One half of a robot's upper arm, closed by its other half at the mid-plane, with a 9 mm belt inside. Positions are (forward, up) from the shoulder axis; depths run from the mid-plane, in mm. At (0, 234) sits a 10 x 15 x 4 bearing, 12 deep, under a cover disc 32.4 across. The forearm beside it is 11 deep and 25.5 in radius; it must stop when folded to 156°, against 1.5 N m. Belt idlers, 13 across and 5 deep, turn on 6 mm axles, the sleeves of the three M4 screws that hold the halves together, at (-5.8, 192.5), (-25.6, 119) and (-8.2, 60.4); the arm's foot locates the last, and its tongue enters up to 100, 14.6 deep. A fourth idler's pin, 6 x 24, must slide between 17 and 7 behind the axis, 173 up, adjusted from outside. A switch board screws on at (0, 164), cable clamps at (-26, 133) and (-15, 184). Ten a year, indoors.

A hollow, bent shell with many bosses suits printing at ten a year. PLA is stiff, and no motor warms it here. It prints outer face down, so the layers run along the arm and the bearing seat opens upward to be bored. The elbow cheek stands 3.4 mm beyond that face, so the face prints on support.

The walls are 2.4 mm. A wide chamfer, 9 by 6 mm, runs along the back edge, and the hollow steps in beneath it to keep the wall.

The elbow cheek is 50.4 mm across. Its seat is 14.92 mm, against a 2 mm lip, with a recess outside for the disc.

The upper two axle holes are 5.97 mm and grip their axles; the lowest is 6.1 mm, since the foot locates that one. The upper two bosses narrow to 8.8 mm, so they touch only the idlers' inner rings. Round the top boss a pad fills the depth from 6 to 12 mm, where the folded forearm lands.

The fourth idler's pin slides in a 6.2 mm slot, pushed by a set screw through a captive nut behind it.

CAD program (CadQuery, mm):

```python
"""Far arm shell."""

import math
import cadquery as cq

UPPER_ARM_L = 234
WALL = 2.4
PLAY = 0.2  # between printed faces that pass each other
PRESS = 0.08  # bearing seats are cut after printing, and are tighter by this
PUSH = 0.03
LEAD_IN = 0.4
PIVOT_HOLE = 3.2
NUT_SLOT = (5.7, 2.6)
PILOT_29 = 2.3
B686 = (6, 8.2, 13, 5)
B6700 = (10, 11.4, 15, 4)
END_PLAY = 0.1
ARM_HALF = 17
ARM_BOTTOM = 49.5
BACK_TOP = 219.5
LIP_X, LIP_Z, FRONT_BLEND = 3.3, 47.3, 1  # the shells reach lower in front of the foot
ARM_BACK = [(-31.9, ARM_BOTTOM), (-42, 111), (-23.3, 231)]
ARM_FRONT = [(18.8, LIP_Z), (1.5, 112)]
ARM_THROAT = [ARM_FRONT[1], (0, 132), (1.3, 153), (5.3, 175), (11, 191), (22.5, 223)]
BACK_CHAMFER, HOLLOW_STEP = (9, 6), 9.6  # along x, along y; the hollow is narrower under it
FORK_HALF, FORK_R, BELT_SLOT = 12, 27, 5.4
CHEEK_R, CHEEK_RIM, CHEEK_RING_R, CHEEK_TOP, RECESS_R = 25.2, 19.5, 22, 20.4, 16.5
RECESS_Y = 18
IDLERS = [(-5.8, 192.5), (-25.6, 119), (-8.2, 60.4)]  # on the three shell screws
SLEEVE_SEAT = B686[0] - PUSH
SLEEVE_HOLE = 6.1
ELBOW_STOP_R, ELBOW_STOP_ARC = (6, 11.8), (15, 60)  # a pad round the top sleeve, between the cheeks
TENSION_Z, TENSION_X, TENSION_PIN_L = 173, (-17, -7), 24  # a fourth idler slides so far, and takes up 6 mm of the long belt
TENSION_SCREW_Y = 9
TENSION_NUT_X = -26
RAIL_Y = 6
RAIL_W = 13
CLIP_SCREWS = [(-26, 133), (-15, 184)]
ELBOW_SWITCH_AT, ELBOW_SWITCH_TILT = (-1.7, 169.8), 29
STOP_HOLES = [(-4, 4), (15, 4)]
STOP_SWITCH_PINS = [(5.5 + k * 5.08, -0.2) for k in (-1, 0, 1)]
STOP_SOCKET_PINS = [(-10.5, 3.75 - k * 2.5) for k in range(4)]


def polar(r, degrees):
    return r * math.cos(math.radians(degrees)), r * math.sin(math.radians(degrees))


def side(y, x=0, z=0):
    """The side view's plane at that y; a negative amount extrudes toward +y."""
    return cq.Workplane("XZ", origin=(x, y, z))


def rounds(points, d, y0, y1):
    """Holes or bosses along y at points of the side view."""
    return side(y0).pushPoints(points).circle(d / 2).extrude(y0 - y1)


def cones(points, d, d1, y0, y1):
    """Cones toward +y at points of the side view."""
    return cq.Workplane().newObject(
        [
            cq.Solid.makeCone(d / 2, d1 / 2, y1 - y0, cq.Vector(x, y0, z), cq.Vector(0, 1, 0))
            for x, z in points
        ]
    )


def seat(points, d, mouth, floor):
    """A bearing seat along y with its lead-in."""
    return rounds(points, d, mouth, floor).union(
        cones(points, d + 2 * LEAD_IN, d, mouth, mouth + LEAD_IN)
    )


def block(xs, ys, zs):
    return (
        cq.Workplane()
        .box(xs[1] - xs[0], ys[1] - ys[0], zs[1] - zs[0])
        .translate((sum(xs) / 2, sum(ys) / 2, sum(zs) / 2))
    )


def sector(at, radii, start, end, y0, y1):
    """A piece of a ring between two angles."""
    (r0, r1), middle = radii, (start + end) / 2
    return (
        side(y0, *at)
        .moveTo(*polar(r0, start))
        .lineTo(*polar(r1, start))
        .threePointArc(polar(r1, middle), polar(r1, end))
        .lineTo(*polar(r0, end))
        .threePointArc(polar(r0, middle), polar(r0, start))
        .close()
        .extrude(y0 - y1)
    )


def x_on(line, z):
    """Where a line of two points crosses that height."""
    (x0, z0), (x1, z1) = line
    return x0 + (x1 - x0) * (z - z0) / (z1 - z0)


ELBOW = [(0, UPPER_ARM_L)]
ELBOW_SWITCH = cq.Plane(
    origin=(ELBOW_SWITCH_AT[0], ARM_HALF, ELBOW_SWITCH_AT[1]),
    xDir=(
        math.cos(math.radians(90 - ELBOW_SWITCH_TILT)),
        0,
        math.sin(math.radians(90 - ELBOW_SWITCH_TILT)),
    ),
    normal=(0, 1, 0),
)  # on the upper arm


def back_chamfer(line, y_face, size):
    """The chamfer's cutter along a back edge; size is its width along x and its depth along y."""
    wide, deep = size
    sections = [
        cq.Wire.makePolygon(
            [
                cq.Vector(x - wide / deep, y_face - deep - 1, z),
                cq.Vector(x + wide + wide / deep, y_face + 1, z),
                cq.Vector(x - wide / deep, y_face + 1, z),
            ],
            close=True,
        )
        for x, z in line
    ]
    return cq.Workplane(obj=cq.Solid.makeLoft(sections, True))


def arm_outline(back=0.0, front=0.0):
    """The shells' side view, drawn in by so much at the back and at the front."""
    backs = [(x + back, z) for x, z in ARM_BACK]
    throat = [(x - front, z) for x, z in ARM_THROAT]
    return (
        side(0)
        .polyline(
            [
                throat[-1],
                *backs[::-1],
                (LIP_X, ARM_BOTTOM),
                (LIP_X, LIP_Z),
                (ARM_FRONT[0][0] - front, LIP_Z),
                throat[0],
            ]
        )
        .spline(throat, tangents=[(-0.26, 1), (0.4, 1)])
        .close()
    )


def fork_gap(grow, depth):
    """Where the forearm swings between the cheeks."""
    x, z = IDLERS[0]
    start, end = (7.5 - grow, 178), (x - 2, z + 11 - grow)
    return (
        side(0)
        .spline(
            [start, (x + 11 - grow, z - 2), (x + 7.3 - 0.7 * grow, z + 7.3 - 0.7 * grow), end],
            tangents=[(-0.15, 1), (-1, 0.25)],
        )
        .polyline(
            [
                end,
                (-12, 212),
                (-20, BACK_TOP - grow),
                (-30, BACK_TOP - grow),
                (-30, UPPER_ARM_L),
                (40, UPPER_ARM_L),
                (40, start[1]),
                start,
            ]
        )
        .close()
        .extrude(-depth)
        .union(rounds(ELBOW, 2 * (FORK_R + grow), 0, depth))
    )


def hollow(depth):
    return arm_outline(WALL, WALL).extrude(-depth).cut(fork_gap(WALL, depth))


inner = ARM_HALF - WALL
rail_z = (TENSION_Z - RAIL_W / 2, TENSION_Z + RAIL_W / 2)
rail = block((-50, 50), (0, HOLLOW_STEP), rail_z)
head = block((-50, 50), (0, inner), (rail_z[0], UPPER_ARM_L))

shell = (
    arm_outline()
    .extrude(-ARM_HALF)
    .edges(
        cq.selectors.BoxSelector(
            (0, ARM_HALF - PLAY, ARM_BOTTOM + 1), (25, ARM_HALF + PLAY, ARM_THROAT[-1][1])
        )
    )
    .fillet(FRONT_BLEND)
    .cut(back_chamfer([(x_on(ARM_BACK[:2], 40), 40), *ARM_BACK[1:]], ARM_HALF, BACK_CHAMFER))
    .union(rounds(ELBOW, 2 * CHEEK_R, FORK_HALF, CHEEK_RIM - 1))
    .union(cones(ELBOW, 2 * CHEEK_R, 2 * CHEEK_R - 2, CHEEK_RIM - 1, CHEEK_RIM))
    .union(rounds(ELBOW, 2 * CHEEK_RING_R, CHEEK_RIM, CHEEK_TOP))
    .cut(fork_gap(0, FORK_HALF))
)

# the hollow steps in under the chamfer, leaves a rail for the tensioner and is shallower above it
belt_slot = (
    side(0)
    .polyline([(x_on(ARM_BACK[1:], z) + WALL, z) for z in (181, 225)] + [(12, 225), (12, 181)])
    .close()
    .extrude(-BELT_SLOT)
)
tension_slot = (
    side(0, sum(TENSION_X) / 2, TENSION_Z)
    .slot2D(TENSION_X[1] - TENSION_X[0] + B686[0] + PLAY, B686[0] + PLAY)
    .extrude(-(TENSION_PIN_L / 2 + END_PLAY))
)
tension_screw = (
    cq.Workplane("YZ", origin=(TENSION_X[0], TENSION_SCREW_Y, TENSION_Z))
    .circle(PIVOT_HOLE / 2)
    .extrude(-25)
)
tension_nut = block(
    (TENSION_NUT_X, TENSION_NUT_X + NUT_SLOT[1]),
    (0, TENSION_SCREW_Y + 3.3),
    (TENSION_Z - NUT_SLOT[0] / 2, TENSION_Z + NUT_SLOT[0] / 2),
)
shell = (
    shell.cut(hollow(RAIL_Y))
    .cut(hollow(HOLLOW_STEP).cut(rail))
    .cut(arm_outline(BACK_CHAMFER[0] + 0.5, WALL).extrude(-inner).cut(head))
    .cut(belt_slot)
    .cut(tension_slot)
    .cut(tension_screw)
    .cut(tension_nut)
)

# the bosses bear on the idlers' inner rings only; the far shell holds the upper two sleeves
shell = (
    shell.union(rounds(IDLERS[:2], 13, inner, B686[3] + 1))
    .union(rounds(IDLERS[:2], B686[1] + 0.6, inner, B686[3]))
    # the folded forearm lands here
    .union(sector(IDLERS[0], ELBOW_STOP_R, *ELBOW_STOP_ARC, B686[3] + 1, FORK_HALF))
    .cut(seat(IDLERS[:2], SLEEVE_SEAT, B686[3], ARM_HALF))
    .cut(seat(IDLERS[2:], SLEEVE_HOLE, inner, ARM_HALF))
    .cut(seat(ELBOW, B6700[2] - PRESS, FORK_HALF, FORK_HALF + B6700[3]))
    .cut(rounds(ELBOW, B6700[2] - 1.8, 0, CHEEK_TOP))
    .cut(rounds(ELBOW, 2 * RECESS_R, RECESS_Y, CHEEK_TOP))
)

screw = ELBOW_SWITCH.toWorldCoords(STOP_HOLES[0])
shell = (
    shell.union(rounds([(screw.x - 0.8, screw.z)], 7, inner, 7.8))
    .union(rounds(CLIP_SCREWS, 7, inner, 7.8))
    .cut(rounds([(screw.x, screw.z), *CLIP_SCREWS], PILOT_29, ARM_HALF, 9.4))
    # room for the switch board's solder joints
    .cut(cq.Workplane(ELBOW_SWITCH).moveTo(*STOP_SWITCH_PINS[1]).rect(13, 3).extrude(-1.2))
    .cut(cq.Workplane(ELBOW_SWITCH).moveTo(STOP_SOCKET_PINS[0][0], 0).rect(3, 10.5).extrude(-1.2))
)

result = shell
```
